Hanging from a wind chest, this pipe plays F4 with all holes shut, then G4, A4, B-flat 4, C5, D5, F5 and G5. Heights are from its socket's mouth. Above it are a 20.3 mm bore sleeve, 28 mm long, and two O-rings, 17.5 x 1.5 mm; below it a ferrule, 20.3 mm bore and 25 mm long. A foot ring, with a 17.5 mm socket 9.5 mm deep and a 12 mm hole, ends the pipe at -288.5 mm. The reed plate is 28.7 x 9 mm, its tongue 21.7 mm; the tongue stays above the sleeve. A 6 mm cork closes the top. Two blocks, saddled for 21 mm, screw to the sides at -207.5 and -254.5 mm, with 1.6 mm tapping screws that enter 4.3 mm. The upper hand has a thumb and three fingers, the lower three, 12 to 26 mm apart. Damp breath adds six points of moisture to plant fibre. Make 12,000 yearly, under 70 g each.

Bamboo keeps a 4.5 mm wall within the mass limit. It is turned to 21 mm, bored 12 mm and lacquered.

F4 has a quarter wave of 248 mm. The column runs 239 mm, from the cork at +55 to an 8 mm rear outlet at -184; the outlet and the yielding tongue account for the rest. Six front holes, 6 to 7.5 mm across, lie 14 to 23.5 mm apart from -51 to -149.5, with the thumb hole behind at -40. All are bevelled.

Six points of moisture swell the 19.7 mm tenon by about 0.33 mm, so it has 0.6 mm of play, and O-rings in 17.9 mm grooves do the sealing.

The reed's flat is 8 mm from the axis, which sinks the plate below the tenon's surface. Its window starts 28.15 mm up, just clear of the sleeve.

Pilot holes of 1.1 mm take the block screws. Two 3 mm cord holes are near the foot.

The model, in OpenSCAD:

```openscad
// Melody pipe.

$fn = 96;
eps = 0.01;

GLUE = 0.2;  // play on the diameter of a glued seat
RING_H = 12;
RING_BORE = 17.5;
RING_FLOOR = 2.5;
D = 21;
TUBE = 21.3;
FERRULE = 25;
FACE = 291;
NODE_RISE = 0.6;
NODE_W = 4;
NODE_FLARE = 6;
BORE = 12;
FLAT = 8;
TONGUE_W = 4;
SIDE_FACE = 293;
NODE_GROOVE = 0.5;
HOLE_BEVEL = 0.8;
PLUG_H = 6;
PLUG_LEAD = 0.75;
TUBE_WALL = 0.5;
TENON_PLAY = 0.6;
SEAT_LEAD = 1;
// gland for a metric O-ring 17.5 x 1.5
CORD = 1.5;
CORD_SQUEEZE = 0.3;
GROOVE_W = 2;
GROOVES = [4, 18];
END = RING_FLOOR - FACE;
NODE = -168;
DRONES = [[1, -188.5], [-1, -235.5]];  // the pipes beside this one, whose tails the blocks guide: side along x, foot from its own socket's mouth
FINGER_HOLES = [[-51, 7.5], [-74.5, 6.5], [-93.5, 6.5], [-113, 6], [-127, 7], [-149.5, 7]];  // place, diameter
REAR_HOLES = [[-40, 6.5], [-184, 8], [-260, 3], [-268, 3]];  // thumb hole, sound outlet, two cord holes
COLUMN = 55;  // top of the air column, for F4
TONGUE = 21.7;
TIP_DROP = 5;
REED_MARGIN = 3.5;
SEAT_PLAY = 0.1;
// a window ends square at the tongue's root, so that the seat bears it
WINDOW_R = 0.75;
ROOT_ROOM = 0.15;
TIP_ROOM = 0.85;
TAIL_FREE = 9.5;
BLOCK_H = 23;
PILOT_D = 1.1;

ARC_STEPS = 12;

// The culm with its reed seat and window, which face +y.
module turned_pipe() {
    r = D / 2;
    inside = TUBE / 2 - TUBE_WALL;
    tenon = inside - TENON_PLAY / 2;
    seat = inside - GLUE / 2;
    foot = (RING_BORE - GLUE) / 2;
    foot_h = RING_H - RING_FLOOR;
    top = COLUMN + PLUG_H;

    // the flares leave the culm tangentially and rise to the node
    flare_h = NODE_FLARE - NODE_W / 2;
    flare_r = (NODE_RISE^2 + flare_h^2) / (2 * NODE_RISE);
    flare_a = asin(flare_h / flare_r);
    flare = [for (i = [0:ARC_STEPS]) let (a = flare_a * i / ARC_STEPS)
        [r + flare_r * (1 - cos(a)), NODE_FLARE - flare_r * sin(a)]];

    // the hollow around the middle of the node
    hollow_r = (NODE_GROOVE^2 + (NODE_W / 2)^2) / (2 * NODE_GROOVE);
    hollow_a = asin(NODE_W / 2 / hollow_r);
    hollow = [for (i = [1:ARC_STEPS - 1]) let (a = hollow_a * (1 - 2 * i / ARC_STEPS))
        [r + NODE_RISE - NODE_GROOVE + hollow_r * (1 - cos(a)), hollow_r * sin(a)]];

    groove_d = TUBE - 2 * (TUBE_WALL + CORD - CORD_SQUEEZE);
    reed_z = COLUMN - TIP_DROP - TONGUE / 2;
    reed_length = TONGUE + 2 * REED_MARGIN;

    difference() {
        rotate_extrude()
            polygon(concat(
                [
                    [tenon, top],
                    [tenon, 0],
                    [seat, -SEAT_LEAD],
                    [seat, -FERRULE],
                    [r, -FERRULE]
                ],
                [for (p = flare) [p[0], NODE + p[1]]],
                [for (p = hollow) [p[0], NODE + p[1]]],
                [for (i = [ARC_STEPS:-1:0]) [flare[i][0], NODE - flare[i][1]]],
                [
                    [r, END + foot_h],
                    [foot, END + foot_h],
                    [foot, END],
                    [BORE / 2, END],
                    [BORE / 2, top - PLUG_LEAD],
                    [BORE / 2 + PLUG_LEAD, top]
                ]
            ));

        for (z = GROOVES)
            translate([0, 0, z - GROOVE_W / 2])
                linear_extrude(GROOVE_W)
                    difference() {
                        circle(groove_d / 2 + CORD);
                        circle(groove_d / 2);
                    }

        // reed seat
        translate([0, FLAT + D / 4, reed_z])
            cube([D, D / 2, reed_length + 2 * SEAT_PLAY], center = true);

        // window
        translate([0, FLAT + eps, reed_z + (TIP_ROOM - ROOT_ROOM) / 2])
            rotate([90, 0, 0])
                linear_extrude(FLAT + eps)
                    offset(r = WINDOW_R)
                        square([TONGUE_W, ROOT_ROOM + TONGUE + TIP_ROOM - 2 * WINDOW_R], center = true);
    }
}

// A bevelled hole, down from z = 0 to the middle of the pipe.
module bevelled_hole(d) {
    translate([0, 0, -D / 2])
        cylinder(h = D / 2 + eps, d = d);
    translate([0, 0, -HOLE_BEVEL])
        cylinder(h = HOLE_BEVEL + eps, r1 = d / 2, r2 = d / 2 + HOLE_BEVEL + eps);
}

// The middle of a drone's block, from the melody pipe's shoulder.
function block_z(end) = SIDE_FACE - FACE + end - TAIL_FREE - BLOCK_H / 2;

difference() {
    turned_pipe();

    for (side = [[-1, FINGER_HOLES], [1, REAR_HOLES]], hole = side[1])
        translate([0, side[0] * D / 2, hole[0]])
            rotate([-side[0] * 90, 0, 0])
                bevelled_hole(hole[1]);

    for (drone = DRONES)
        translate([0, 0, block_z(drone[1])])
            rotate([0, drone[0] * 90, 0])
                cylinder(h = D, d = PILOT_D);
}
```
